A titanium housing, 142 mm in diameter, stands on an aluminium plate in seawater for a year, and the two metals must not touch. The piece between them has to let the housing's release levers hang through. From the housing's axis, the levers and their side plates reach 54 mm one way and 56 mm the other, and up to 23.5 mm sideways with their pins; they are lowered through with their pins in. Four M8 bolts come up from below at 20 mm along the levers and 42 mm across, either way. They are titanium too, with nylon washers under their heads, and pass through 9 mm holes in the plate, which is 12 mm thick. The hook under the housing pulls it down with up to 3.6 kN. Four pieces a year are needed.

The pad is an insulator under steady pressure. Acetal takes up hardly any water, creeps little at low stress and cuts cleanly by laser from sheet, so no tooling is needed. Under the housing about 9,100 mm² are left after the openings, and 3.6 kN makes 0.4 MPa.

It is a disc of 160 mm, so it stands out 9 mm beyond the titanium all round and keeps the metals apart at the edge too. At 10 mm thick it puts the same distance between the faces.

The window runs from 58 mm one way to 62 mm the other and is 54 mm wide. That leaves 4 to 6 mm at the ends and at least 3 mm at the sides as the levers are lowered through. Its corners have a 6 mm radius. The bolt holes are 9 mm, with over 10 mm of material between them and the window.

The pad alone does not keep the bolts' shanks off the plate: in 9 mm holes they have 0.5 mm a side at best, nothing centres them, and one that touches joins the two metals. So four turned acetal sleeves come with each pad, 10.5 mm outside, 8.5 mm inside and 11.5 mm long, and the plate's designer is asked to open its four holes to 11 mm for them. Each sleeve puts 1 mm of acetal between bolt and plate. The nylon washer holds it in from below, and from above the pad, whose 9 mm holes are too narrow for it. Four titanium washers, 16 mm across and 1.6 mm thick, come with the pad too, and go between each bolt's head and its nylon washer: the head bears on a face only about 11.6 mm across, and alone would press the nylon into the 11 mm hole. The bolts are 35 mm long and then still reach 9.8 mm into the housing. Until the plate's holes are opened the sleeves do not go in, and the housing must not be bolted down. The model below is the pad alone.

The part in build123d (millimetres):

```python
"""Release pad. Isolates the titanium from the aluminium."""

from build123d import *

CORNERS = [(1, 1), (-1, 1), (-1, -1), (1, -1)]
CLEAR = {3: 3.4, 5: 5.5, 6: 6.6, 8: 9, 10: 11}
RELEASE_PAD_T = 10
RELEASE_PAD_D = 160
RELEASE_WINDOW = (-58, 62, 54)  # from, to, width
RELEASE_SCREWS = [(a * 20, b * 42) for a, b in CORNERS]  # their holes are narrower than the bolts' sleeves, and keep these in the plate


def release_openings():
    """The window for the clevis and the four screw holes."""
    start, end, width = RELEASE_WINDOW
    with BuildSketch() as openings:
        with Locations(((start + end) / 2, 0)):
            RectangleRounded(end - start, width, 6)
        with Locations(*RELEASE_SCREWS):
            Circle(CLEAR[8] / 2)
    return openings.sketch


with BuildPart() as part:
    with BuildSketch():
        Circle(RELEASE_PAD_D / 2)
        add(release_openings(), mode=Mode.SUBTRACT)
    extrude(amount=RELEASE_PAD_T)

result = part.part
```
